A 450 g walking robot stands on this part, one under each foot, 600 a year, on a level indoor desk. Measured from the point under the ankle's axis, with x outward, the other ankle is at x = −54 mm; a foot bracket lands 2.5 mm above the desk on a 15 mm square, held by four 2 mm pins at x, y = ±4 whose 5.6 mm heads hang 1.3 mm below the sheet, and a cell tray, 57 mm long fore and aft and 16.5 mm wide, is stuck down centred on x = 36.5. On one foot the weight, 4.4 N, comes down about 6 mm inside the ankle and may move well forwards or back as the arms swing, and before each step the robot pushes off with this part's outer edge.

The foot must be broad, flat below and the same for left and right. I use 1 mm aluminium 5052-H32 on the turret punch, which forms the raised pad as its last hit.

The plate runs from 23 mm inside the ankle to 45 mm outside. The inner edge leaves 8 mm to the other foot and 17 mm beyond the weight. The outer edge gives the push its lever and just covers the tray, which ends at 44.75 mm. The body is 60 mm long, and toe and heel tabs bring it to 112 mm for balance fore and aft. With full weight on a tab's tip, its root sees 4.4 × 26 / (23 × 1² / 6) = 30 MPa.

The pad is 17 mm square on top and 1.5 mm high, so the pin heads stay 0.2 mm off the desk. The outline is symmetrical front to back, so the part turned half round fits the other foot.

The part in CadQuery (millimetres):

```python
"""Sole. Its origin lies under the ankle's axis, +x is outward; turned half round it is the other foot's."""

import cadquery as cq

SHEET = 1
GRID = 8
HOLE = 2.2
MARK_HOLE = 1.5
HALF = GRID / 2
SQUARE = [(u, v) for u in (-HALF, HALF) for v in (-HALF, HALF)]
SOLE_IN, SOLE_OUT, SOLE_L, SOLE_R = 23, 45, 60, 3  # from the ankle's axis
TOE_W, TOE_TIP_W, TOE_WAIST, TOE_TIP = 23, 15, 41, 56
TOE_ROOT_ROW, TOE_GRID_Y, SOLE_MARKS = 28, 48, (16, 12)
PAD, PAD_R, PAD_H = 17, 2, 1.5  # the raised pad takes the rivet heads off the floor


def pierce(body, spots, d=HOLE):
    """Holes through the sheet, flat or raised."""
    pins = cq.Workplane("XY").pushPoints(spots).circle(d / 2).extrude(SHEET + PAD_H + 1, both=True)
    return body.cut(pins)


def kit_face(body, x, y, middle=MARK_HOLE):
    """The kit's standard face: four rivet holes on the grid, and one in the middle."""
    body = pierce(body, [(x + u, y + v) for u, v in SQUARE])
    return pierce(body, [(x, y)], middle)


def emboss(body, length, width, radius, height):
    """A form with 45 degree walls, pressed up through the sheet that lies on the XY plane."""
    base = (
        cq.Sketch()
        .rect(length + 2 * height, width + 2 * height)
        .vertices()
        .fillet(radius + height)
    )
    form = cq.Workplane("XY").placeSketch(base).extrude(height, taper=45)
    return body.union(form.translate((0, 0, SHEET))).cut(form)


edge = SOLE_L / 2
toe = [(TOE_W / 2, edge), (TOE_W / 2, TOE_WAIST), (TOE_TIP_W / 2, TOE_TIP)]
half = [(SOLE_OUT, edge), *toe, *[(-x, y) for x, y in toe[::-1]], (-SOLE_IN, edge)]
outline = (
    cq.Sketch()
    .polygon([*half, *[(x, -y) for x, y in half[::-1]], half[0]])
    .vertices(">X or <X or >Y or <Y")
    .fillet(SOLE_R)
)

sole = cq.Workplane("XY").placeSketch(outline).extrude(SHEET)
sole = emboss(sole, PAD, PAD, PAD_R, PAD_H)
sole = pierce(sole, SQUARE)
for end in (-1, 1):
    sole = kit_face(sole, 0, end * TOE_GRID_Y)
    sole = pierce(sole, [(s * HALF, end * TOE_ROOT_ROW) for s in (-1, 1)])
    sole = pierce(sole, [(s * SOLE_MARKS[0], end * SOLE_MARKS[1]) for s in (-1, 1)], MARK_HOLE)

result = sole
```
